The rear swing arm of a wheeled robot turns on a crosswise M10 bolt, held at each end by a tab on the frame. The bolt's axis lies 28 mm behind the rear faces of two upright posts of 20 mm square tube, whose centres are 145 mm apart. The arm's clamped sleeve and its shim need 138.9 mm between the tabs. When one wheel climbs a kerb, the arm twists and loads each tab with 3.2 kN up or down; cornering adds 0.4 kN along the bolt. The joint is outdoors in road dirt. A year's build takes 100 tabs.

Flat plate, laser-cut and welded by its edge to the post, is enough here. The tab is 48 mm high at the post and tapers to 28 mm at its outer end, because the bending grows toward the weld.

The thickness follows from both loads together. Up and down, 3,200 × 28 mm over a section of 4 x 48 gives 58 MPa. The side load, if one tab took it alone, adds 400 × 28 / 128 = 87 MPa. That makes 145 MPa in S235. In 3 mm plate the sum would be 233 MPa, right at yield, so I take 4 mm.

The hole is 10.5 mm for the M10 bolt, and the plate runs 16 mm past its centre. The outer corners are rounded by 12 mm. The same piece serves both sides.

The model, in OpenSCAD:

```openscad
// Swing tab.
//
// The bolt's axis is the origin, x points rearward and y up; the post's rear face is at x = -28.
// HOOP_Y[1] (middle of the posts) and SWING_Y (bolt) are measured rearward from the robot's front axle.

$fn = 96;

CLEAR_10 = 10.5;
TUBE = 20;
HALF = TUBE / 2;
HOOP_Y = [260, 430];
PIVOT_TAB_T = 4;
SWING_Y = 468;

back = HOOP_Y[1] + HALF - SWING_Y;
back_y = 24;   // half height at the post
tip = 16;
tip_y = 14;    // half height at the tip, before rounding
tip_r = 12;
eps = 0.01;

// Centre of the tip's rounding, tangent to the tip and the sloping edge
slope = (back_y - tip_y) / (tip - back);
round_x = tip - tip_r;
round_y = tip_y + slope * tip_r - tip_r * sqrt(1 + slope * slope);

module plate_outline() {
    hull() {
        polygon([[back, -back_y], [round_x, 0], [back, back_y]]);
        for (side = [-1, 1])
            translate([round_x, side * round_y])
                circle(r = tip_r);
    }
}

module tab() {
    difference() {
        linear_extrude(PIVOT_TAB_T)
            plate_outline();
        translate([0, 0, -eps])
            cylinder(d = CLEAR_10, h = PIVOT_TAB_T + 2 * eps);
    }
}

tab();
```
